- What it does: closes the forearm side of a robot's wrist cover and comes off first for service.
- Datum: tool axis = z, pointing away from the tool; the wrist axis runs along y at x = 88, z = 0.
- It meets the fixed half of the cover at y = 0.4. That half offers three 2.3 mm pilot holes at (x, z) = (35, 63), (−35, 28), (−27, 62), with a sleeve hole at the first and a sleeve slot at the second, for 5 mm sleeves. Both edges are painted, 0.04 mm a face.
- The forearm's barrel, 92 across, turns about the wrist axis on the −y side.
- At z = −52 it meets an 88 mm ring; inside the seam stands a ring 81.2 across.
- Top at z = 79, with half of a keypad: rim 60, neck 50.
- No thread in the frame is free for it.
- 50 a year; tooling money is short.

With no thread in the frame to use, this half hangs on the other one. Three tapping screws enter from −y through sunk holes, and their heads seat 4.5 mm above the parting. Two sleeves are bonded into this half and find the hole and the slot opposite, so the edges line up before any screw is tight.

The edge stops at y = 0.32. The 0.08 mm left over is the paint of both edges, which would otherwise hold the seam open.

It is printed in ASA with a 2.4 mm wall; a mould for 50 a year would not pay. Near the seam the can is 88 mm across outside and clears the inner ring by 1 mm.

Toward the wrist axis the wall is cut to a radius of 47.5 mm, which leaves 1.5 mm round the forearm's barrel. The thin tips of that cut are trimmed away. The top carries its half of the keypad's recess, 1 mm deep.

The model, in build123d:

```python
"""Wrist side shell."""

import math
from bisect import bisect
from functools import cache
from itertools import accumulate
from typing import NamedTuple
from build123d import *
from build123d.topology.utils import BRepOffsetAPI_ThruSections as Lofter

X, Y, Z = Vector(1, 0, 0), Vector(0, 1, 0), Vector(0, 0, 1)
SHOULDER_HEIGHT = 333
UPPER_ARM = 316
ELBOW_OFFSET = 82.5
FOREARM = 384
WRIST_OFFSET = 88
SHOULDER_SEAM = 193  # from axis 2 to the seams of axes 1 and 3
ELBOW_SEAM = UPPER_ARM - SHOULDER_SEAM  # from axis 4 to the seams of axes 3 and 5
FOREARM_SEAM = FOREARM - ELBOW_SEAM  # from axis 6 back to the seam of axis 5
BASE_SEAM = SHOULDER_HEIGHT - SHOULDER_SEAM
HAND_SEAM = 52  # from axis 6 to the seam of axis 7
CLEAR = {2: 2.4, 2.5: 2.9, 3: 3.4, 4: 4.5, 5: 5.5, 6: 6.6, 8: 9}


class Size(NamedTuple):
    name: str
    face: float  # from the seam to the frame's face, on either side
    d: float  # reducer, housing flange and torque flange
    pilot: float
    circle: float  # screw circle in the frames
    m: float
    screws: int
    seat_screw: float  # length of those through reducer and housing
    rim_screw: float  # length of those through the torque flange's rim
    hub_circle: float
    hub_m: float
    hub_count: int
    hub_screw: float
    flange: float  # thickness of the housing's flange
    web: float  # thickness of the torque flange
    slot: float  # radius of the slots between its spokes
    gear: float  # pitch diameter of the strain wave gear
    stator: float  # its outside diameter
    bore: float  # and its bore
    stack: float
    brake: float  # length of the brake
    mount_screw: float
    collar: float  # depth of the frame's collar
    hold_screw: float  # length of the two that keep reducer and housing together out of the frame
    longer: float = 0  # how far a long cup moves motor and output away from the seam

    @property
    def kin(self):  # the size whose bearing plate, brake and torque flange it has
        return LARGE if self.longer else self

    @property
    def gear_flange(self):  # where the seat screws bear
        return GEAR_FLANGE + self.longer

    @property
    def gear_back(self):  # where the cup meets the output
        return GEAR_BACK + self.longer

    @property
    def hold_seat(self):  # where the holding screws bear
        return self.hold_screw - self.face + 0.5

    @property
    def front(self):  # front of the housing
        return self.flange - self.face

    @property
    def output(self):  # output face of the reducer
        return self.face - self.web

    @property
    def stack_top(self):
        return self.front - 10

    @property
    def floor(self):  # inside of the housing's rear wall
        return self.stack_top - self.stack - 5

    @property
    def back(self):  # back of the housing
        return self.floor - REAR_WALL

    @property
    def mount(self):  # where the board mount stands on the brake
        return self.back - self.brake

    @property
    def board(self):  # underside of the drive board
        return self.mount - MOUNT_HEIGHT


LARGE = Size("Large", 21, 85, 70, 77, 4, 8, 30, 16, 34, 6, 8, 16, 4, 8, 28, 63, 60, 42, 20, 12, 20, 15, 20)
SMALL = Size("Small", 17, 70, 58, 64, 3, 6, 25, 12, 28, 4, 6, 12, 3, 6, 22, 43, 50, 31, 13, 8, 16, 12, 16)
GEAR_FLANGE = 1
GEAR_BACK = -0.5
REAR_WALL = 4
MOUNT_HEIGHT = 11
TUBE_R = 55
BARREL_R = 46
WALL = 2.4
GAP = 0.4
WRIST_CAP = 46
WRIST_TOP = 79
SADDLE = 1.5  # room between a barrel and the saddle of the other link
WRIST_HORN = ((60, 25), (52, -15), (52, -60), (90, -60), (90, 60), (60, 60))
SEAM_SCREW, SEAM_SCREW_Y, FOREARM_SEAM_SCREW = 16, 47, 15  # the shells' screws beside a seam
LUG_X = 13
SHELL_BOSS, SHELL_RECESS, SHELL_SEAT, JOIN_SEAT, JOIN_PILOT, JOIN_DEPTH, PAINT = 9, 6.6, 2.5, 4.5, 2.3, 10, 0.04
SLEEVE_D = 5
SLEEVE_DEPTH = 1.5
SLEEVE_PLAY = 0.3
SLEEVE_SLOT = 6.6
SHOULDER_JOINS = ((-48, -137), (97, -65), (50, -137), (14, -48), (20, 47.5))  # screws between the halves (y, z); the first two have sleeves
FOREARM_JOINS = ((-28, -195), (106, 36), (75, -180))
WRIST_JOINS = ((35, 63), (-35, 28), (-27, 62))  # (x, z)
ELBOW_BALL = -58
ELBOW_PART_Z, ELBOW_PART_R, ELBOW_PART_TURN = -72, 50, 64  # the elbow's halves part along a line, an arc and a line
BARREL_SCREW_ANGLE = 112.5
BARREL_SCREW_Y = 26
BARREL_FLAT = 43
KEYPAD_D, KEYPAD_NECK, KEYPAD_SINK = 60, 50, 1


def rod(a, b, r, r_end=None):
    """Round bar with ball ends from a to b."""
    (i, j, k), span, taper = [q - p for p, q in zip(a, b)], math.dist(a, b) ** 2 or 1, (r_end or r) - r

    def form(p):
        x, y, z = p[0] - a[0], p[1] - a[1], p[2] - a[2]
        t = min(max((x * i + y * j + z * k) / span, 0), 1)
        far = math.hypot(x := x - t * i, y := y - t * j, z := z - t * k) or 1e-9
        return far - r - t * taper, (x / far, y / far, z / far)
    return form


def ball(at, r):
    return rod(at, at, r)


def flat(at, normal):
    """All that lies behind a plane."""
    i, j, k = Vector(normal).normalized()
    return lambda p: ((p[0] - at[0]) * i + (p[1] - at[1]) * j + (p[2] - at[2]) * k, (i, j, k))


def hollow(form):
    def other(p):
        far, (i, j, k) = form(p)
        return -far, (-i, -j, -k)
    return other


def joined(one, two, radius):
    """Both forms, with a fillet in the corner between them."""
    def form(p):
        (a, m), (b, n) = one(p), two(p)
        u, v, c = radius - a, radius - b, max(m[0] * n[0] + m[1] * n[1] + m[2] * n[2], -0.95)
        if u <= c * v or v <= c * u or c > 0.99999:
            return (a, m) if a < b else (b, n)
        out = [((u - c * v) * i + (v - c * u) * j) / (1 - c * c) for i, j in zip(m, n)]
        far = math.sqrt((u * u + v * v - 2 * c * u * v) / (1 - c * c))
        return radius - far, [w / far for w in out]
    return form


def webbed(one, two, reach):
    """Two forms that barely touch, with a web between them."""
    def form(p):
        (a, m), (b, n) = one(p), two(p)
        share = min(max(0.5 + (b - a) / reach / 2, 0), 1)
        slope = [share * i + (1 - share) * j for i, j in zip(m, n)]
        steep = math.hypot(*slope) or 1e-9
        return (b + (a - b) * share - reach * share * (1 - share)) / max(steep, 0.3), [s / steep for s in slope]
    return form


def trimmed(one, two, radius):
    """What both forms share, with its edge rounded."""
    return hollow(joined(hollow(one), hollow(two), radius))


def barrel(x, r, back, cap, crown, edge, r_cap=None):
    """Joint barrel along y at x, from its flat back to a crowned cap."""
    tube = trimmed(rod((x, back, 0), (x, cap, 0), r, r_cap), flat((0, back, 0), (0, -1, 0)), 14)
    return trimmed(tube, ball((x, cap - crown, 0), crown), edge)


def tube(rows):
    """Oval tube along z through rows (z, y from, y to, half its width in x), which guide it as a spline's poles do."""
    heights, poles = [r[0] for r in rows], [r[1:] for r in (rows[0], *rows, rows[-1])]

    def row(z):
        k = min(max(bisect(heights, z) - 1, 0), len(rows) - 2)
        t = min(max((z - heights[k]) / (heights[k + 1] - heights[k]), 0), 1)
        a, b, c, d = (1 - t) ** 3, 3 * t ** 3 - 6 * t * t + 4, -3 * t ** 3 + 3 * t * t + 3 * t + 1, t ** 3
        return [(a * p + b * q + c * r + d * s) / 6 for p, q, r, s in zip(*poles[k:k + 4])]

    def form(p):
        (y0, y1, half), (u0, u1, wider) = row(p[2]), row(p[2] + 1)
        a, b = p[0] / half, (2 * p[1] - y0 - y1) / (y1 - y0)
        size = math.hypot(a, b) or 1e-9
        slope = (a / half / size, 2 * b / (y1 - y0) / size, math.hypot(p[0] / wider, (2 * p[1] - u0 - u1) / (u1 - u0)) - size)
        steep = max(math.hypot(*slope), 1 / 60)
        return (size - 1) / steep, [s / steep for s in slope]
    return form


def onto(form, p, inset):
    """The nearest point that lies inset under the form's face."""
    for _ in range(4):
        far, (i, j, k) = form(p)
        far += inset
        p = (p[0] - far * i, p[1] - far * j, p[2] - far * k)
        if abs(far) < 0.15:
            break
    return p


def met(form, start, ray, inset=0, reach=1):
    """Where a ray from inside meets the form's face."""
    for _ in range(25):
        far = form(point := [c + reach * w for c, w in zip(start, ray)])[0] + inset
        reach -= max(far, -15)
        if abs(far) < 0.1:
            break
    return onto(form, point, inset)


def evened(points, count):
    """So many points at even steps along a chain of points."""
    run = [0, *accumulate(math.dist(a, b) for a, b in zip(points, points[1:]))]
    spots = [(min(bisect(run, s := run[-1] * k / (count - 1)), len(points) - 1), s) for k in range(count)]
    return [[u + (v - u) * (s - run[i - 1]) / (run[i] - run[i - 1] or 1) for u, v in zip(points[i - 1], points[i])] for i, s in spots]


def section(form, centre, axis, side, cone, inset, count):
    """The points where a cone of rays about the axis meets the form's face."""
    plane, out, on = Plane(centre, x_dir=side - axis * side.dot(axis), z_dir=axis), math.sin(math.radians(cone)), math.cos(math.radians(cone))
    start, ways = tuple(centre), list(zip(plane.x_dir, plane.y_dir, axis))
    turns = [2 * math.pi * k / count for k in range(count)]
    return [met(form, start, [(u * math.cos(t) + v * math.sin(t)) * out + w * on for u, v, w in ways], inset) for t in turns]


def sections(form, spine, side, inset=0, closed=True, rings=48, count=56):
    """Even sections of a form along a spine of (point, direction) stations; a closed one ends in a dome."""
    net, stations, side = [], [(Vector(at), Vector(way).normalized()) for at, way in spine], Vector(side)
    for (a, m), (b, n) in zip(stations, stations[1:]):
        many = math.ceil(((b - a).length + m.get_angle(n)) / 12)
        net += [section(form, a + (b - a) * (k / many), (m + (n - m) * (k / many)).normalized(), side, 90, inset, count) for k in range(many)]
    net += [section(form, *stations[-1], side, cone, inset, count) for cone in (range(90, 1, -11) if closed else [90])]
    for _ in range(3):
        net = [[onto(form, p, inset) for p in ring] for ring in zip(*(evened(line, rings) for line in zip(*net)))]
        net = [[onto(form, p, inset) for p in evened([*ring, ring[0]], count + 1)[:-1]] for ring in net]
    net = [[Vector(p) for p in ring] for ring in net]
    for k in (0, -1):  # the end sections are flat
        middle = sum(net[k], Vector()) / count
        normal = (net[k][0] - middle).cross(net[k][count // 4] - middle).normalized()
        net[k] = [p - normal * (p - middle).dot(normal) for p in net[k]]
    return net


def lofted(*form, **how):
    """A smooth solid through the sections, each kept in its own sense of turning."""
    skin = Lofter(True, False)
    skin.CheckCompatibility(False)
    for ring in sections(*form, **how):
        skin.AddWire(Wire([Edge.make_spline(ring, periodic=True, parameters=list(range(len(ring) + 1)))]).wrapped)
    return Solid(skin.Shape())


CAN_ROWS = [(z, -r, r, r) for z, r in ((-75, 44), (-60, 44), (-45, 44), (-30, 42), (-15, 43), (0, 44), (15, 44), (30, 43), (45, 41), (60, 39), (75, 36), (90, 32))]
WRIST_SKIN = (joined(webbed(trimmed(tube(CAN_ROWS), flat((0, 0, WRIST_TOP), Z), 7), barrel(WRIST_OFFSET, BARREL_R, -18, WRIST_CAP, 110, 14), 26),
                     rod((16, 6, 46), (75, 10, 0), 29), 15),
              [((0, 0, -HAND_SEAM - 4), Z), ((0, 0, -44), Z), ((42, 8, 12), (0.45, 0, 0.9))], Y)


def chamfered(points):
    """An outline's points; a third number breaks that corner."""
    out = []
    for before, (*at, last), after in zip(points[-1:] + points[:-1], [(*p, 0)[:3] for p in points], points[1:] + points[:1]):
        out += [tuple(a + (b - a) * last / math.dist(at, to[:2]) for a, b in zip(at, to)) for to in ((before, after) if last else (after,))]
    return out


def half_section(points, plane=Plane.XY):
    """A sketch of (r, z) points, to be revolved about the plane's z."""
    return Face(Wire.make_polygon([plane.from_local_coords((r, 0, z)) for r, z in chamfered(list(points))]))


def turned(points, plane=Plane.XY, mode=Mode.ADD):
    return revolve(half_section(points, plane), Axis(plane.origin, plane.z_dir), mode=mode)


def pins(points, d, z0, z1, plane=Plane.XY):
    """Cylinders along the plane's z, between two heights."""
    return [Solid.make_cylinder(d / 2, abs(z1 - z0), Plane(plane.from_local_coords((x, y, min(z0, z1))), plane.x_dir, plane.z_dir)) for x, y in points]


MIDDLE = [(0, 0)]


def mouth(at, out):
    """Where a joint meets a link: origin in the seam, z out of the link."""
    return Plane(at, x_dir=X, z_dir=out)


BASE_MOUTH = mouth((0, 0, BASE_SEAM), Z)
SHOULDER_END = mouth((0, 0, -SHOULDER_SEAM), -Z)
ELBOW_END, ELBOW_SIDE = mouth((0, 0, -ELBOW_SEAM), -Z), mouth((ELBOW_OFFSET, 0, 0), -Y)
FOREARM_END = mouth((0, 0, -FOREARM_SEAM), -Z)
WRIST_END, WRIST_SIDE = mouth((0, 0, -HAND_SEAM), -Z), mouth((WRIST_OFFSET, 0, 0), -Y)


def seam_screws(end, depth=SEAM_SCREW):
    """Planes on the lugs' sides, z outward, one for each shell screw beside a seam."""
    return [Plane(end.from_local_coords((side * LUG_X, y, -depth)), x_dir=Y, z_dir=X * side) for side in (1, -1) for y in (SEAM_SCREW_Y, -SEAM_SCREW_Y)]


BARREL_SCREW = Plane(ELBOW_SIDE.origin + Y * BARREL_SCREW_Y, x_dir=Y, z_dir=X.rotate(Axis.Y, -BARREL_SCREW_ANGLE)).offset(BARREL_FLAT)
WRIST_BACK = SMALL.face + SMALL.collar
WRIST_SCREWS = [Plane((WRIST_OFFSET, WRIST_BACK, side * SMALL.circle / 2), x_dir=X, z_dir=Y) for side in (1, -1)]


def solid_of(points, plane):
    return Solid.revolve(half_section(points, plane), 360, Axis(plane.origin, plane.z_dir))


def shell(skin, end, side, barrel_r, fixings, joins, horn=(), back=GAP, ribs=(), opening=None, sleeves=2, **how):
    """A link's whole shell. fixings: planes where it is screwed to its frame; joins: planes where its halves are screwed together;
    horn: an outline (x, z) that is cut from the saddle's tips, so that the other link passes; opening: the diameter of the barrel's mouth."""
    def saddle_room(grown):
        with BuildSketch(Plane.XZ.offset(-back - grown)) as outline:
            with Locations((side.origin.X, 0)):
                Circle(barrel_r + SADDLE + grown)
            if horn:
                add(Face(Wire.make_polygon(horn).offset_2d(grown, Kind.INTERSECTION) if grown else Wire.make_polygon(horn)))
        return [Solid.extrude(face, Y * -80) for face in outline.sketch.faces()]

    with BuildPart() as room:
        add(lofted(*skin, inset=WALL, **how))
        add(saddle_room(WALL), mode=Mode.SUBTRACT)
        add([*bosses(skin[0], fixings, joins), *ribs], mode=Mode.SUBTRACT)
    with BuildPart() as whole:
        add(lofted(*skin, **how))
        add([*saddle_room(0), *pins(MIDDLE, 3 * TUBE_R, -GAP, 20, end)], mode=Mode.SUBTRACT)
        add(room.part, mode=Mode.SUBTRACT)
        add([*pins(MIDDLE, opening or 2 * (barrel_r - WALL - 0.8), 0, -back - WALL - 1, side), *screw_ways(skin[0], fixings, joins, sleeves)], mode=Mode.SUBTRACT)
    return whole.part


def toward_wall(form, at):
    """A screw's plane with its x toward the wall that it runs along; None if it stands square to the wall."""
    normal = Vector(form(tuple(at.origin))[1])
    return Plane(at.origin, normal - at.z_dir * normal.dot(at.z_dir), at.z_dir) if normal.dot(at.z_dir) < 0.6 else None


def bosses(form, fixings, joins):
    """Each has a web to the wall that it runs along."""
    def boss(at, foot):
        side = toward_wall(form, at)
        with BuildSketch((side or at).offset(foot)) as outline:
            SlotCenterPoint((5, 0), (10, 0), SHELL_BOSS) if side else Circle(SHELL_BOSS / 2)
        return Solid.extrude(outline.sketch.face(), at.z_dir * 80)
    return [boss(at, PAINT) for at in fixings] + [boss(at, -JOIN_DEPTH - 1.5) for at in joins]


def screw_ways(form, fixings, joins, sleeves=0):
    def way(at, seat, tail):
        r, side = SHELL_RECESS / 2, toward_wall(form, at)
        hole = solid_of([(0, 70), (r, 70), (r, seat - PAINT), (CLEAR[3] / 2, seat - PAINT), *tail], at)
        if not side:
            return hole
        lip = next(z / 4 for z in range(280) if form(tuple(side.from_local_coords((r, 0, z / 4))))[0] > 0) - 2.5  # the recess's lip is blunt
        with BuildSketch(Plane(side.from_local_coords((0, 0, lip + 15)), side.z_dir, side.x_dir)) as notch:
            SlotOverall(30, SHELL_RECESS - 0.4)
        return hole.fuse(Solid.extrude(notch.sketch.face(), side.x_dir * 10))

    def slot(at):  # the second sleeve stands in a slot that points at the first
        with BuildSketch(Plane(at.offset(0.2).origin, at.origin - joins[0].origin, at.z_dir)) as outline:
            SlotOverall(SLEEVE_SLOT, 2 * loose + 0.1)
        return Solid.extrude(outline.sketch.face(), at.z_dir * (floor - 0.3))

    pilot, loose, floor = [(JOIN_PILOT / 2, -JOIN_DEPTH), (0, -JOIN_DEPTH)], (SLEEVE_D + SLEEVE_PLAY) / 2, -SLEEVE_DEPTH - SLEEVE_PLAY
    sleeve = [(CLEAR[3] / 2, SLEEVE_DEPTH), (SLEEVE_D / 2, SLEEVE_DEPTH), (SLEEVE_D / 2, 0.3), (loose, 0.1), (loose, floor), (JOIN_PILOT / 2, floor)]
    return ([way(at, SHELL_SEAT, [(CLEAR[3] / 2, -1), (0, -1)]) for at in fixings] + [way(at, JOIN_SEAT, sleeve + pilot) for at in joins[:sleeves]]
            + [way(at, JOIN_SEAT, [(CLEAR[3] / 2, -1), (JOIN_PILOT / 2, -1.5), *pilot]) for at in joins[sleeves:]] + [slot(at) for at in joins[1:sleeves]])


def across(places, side=X):
    return [Plane((0, y, z), x_dir=Y, z_dir=side) for y, z in places]


ELBOW_SLANT = Z.rotate(Axis.Y, ELBOW_PART_TURN)  # the parting's way through the barrel
ELBOW_LIFT = ELBOW_SLANT.cross(Y)  # the way in which the outer half comes off
ELBOW_BEND = Vector(ELBOW_PART_R, 0, ELBOW_PART_Z) + ELBOW_LIFT * ELBOW_PART_R
ELBOW_JOINS = [*(Plane((2, y, ELBOW_BALL), x_dir=Y, z_dir=-X) for y in (48, -48)), Plane(ELBOW_BEND + ELBOW_SLANT * 108.5 + Y * 13, x_dir=Y, z_dir=ELBOW_LIFT)]
WRIST_JOIN_PLANES = [Plane((x, GAP, z), x_dir=X, z_dir=-Y) for x, z in WRIST_JOINS]
SHELL_FIXINGS = {"Base": seam_screws(BASE_MOUTH), "Shoulder": seam_screws(SHOULDER_END), "Elbow": [*seam_screws(ELBOW_END), BARREL_SCREW],
                 "Forearm": seam_screws(FOREARM_END, FOREARM_SEAM_SCREW), "Wrist": WRIST_SCREWS}
SHELL_JOINS = {"Shoulder": across(SHOULDER_JOINS[:-1]) + across(SHOULDER_JOINS[-1:], -X), "Elbow": ELBOW_JOINS, "Forearm": across(FOREARM_JOINS), "Wrist": WRIST_JOIN_PLANES}


@cache
def wrist_shell():
    with BuildPart() as whole:
        add(shell(WRIST_SKIN, WRIST_END, WRIST_SIDE, BARREL_R, SHELL_FIXINGS["Wrist"], SHELL_JOINS["Wrist"], WRIST_HORN, rings=56, count=96))
        turned([(0, WRIST_TOP + 2), (KEYPAD_D / 2 + 0.2, WRIST_TOP + 2), (KEYPAD_D / 2 + 0.2, WRIST_TOP - KEYPAD_SINK), (KEYPAD_NECK / 2 + 0.2, WRIST_TOP - KEYPAD_SINK),
                (KEYPAD_NECK / 2 + 0.2, WRIST_TOP - 6), (0, WRIST_TOP - 6)], mode=Mode.SUBTRACT)
        with Locations((WRIST_OFFSET / 2, GAP, 2)):  # the frame's web passes here as the cap goes on
            Box(24, 2 * WALL, 36, align=(Align.CENTER, Align.MIN, Align.CENTER), mode=Mode.SUBTRACT)
    return whole.part


ON_BED = {"Forearm lower shell": Rot(X=90), "Forearm upper shell": Rot(X=90), "Front box": Rot(Z=90), "Foot cover": Rot(Z=90), "Stand foot": Rot(Z=90)}
PLUS_Y = Solid.make_box(600, 200, 800, Plane((-300, GAP, -400)))


def way(at, direction=Z):
    """A direction of that frame, in the product's."""
    return [round(c, 5) for c in (at * Pos(direction)).position - at.position]


whole = wrist_shell()
parting = Pos(Y=-2 * PAINT) * PLUS_Y
mode = Mode.SUBTRACT
name = None

turn = ON_BED.get(name, Pos())
with BuildPart() as piece:
    add(turn * whole)
    add(turn * parting, mode=mode)

result = piece.part
```
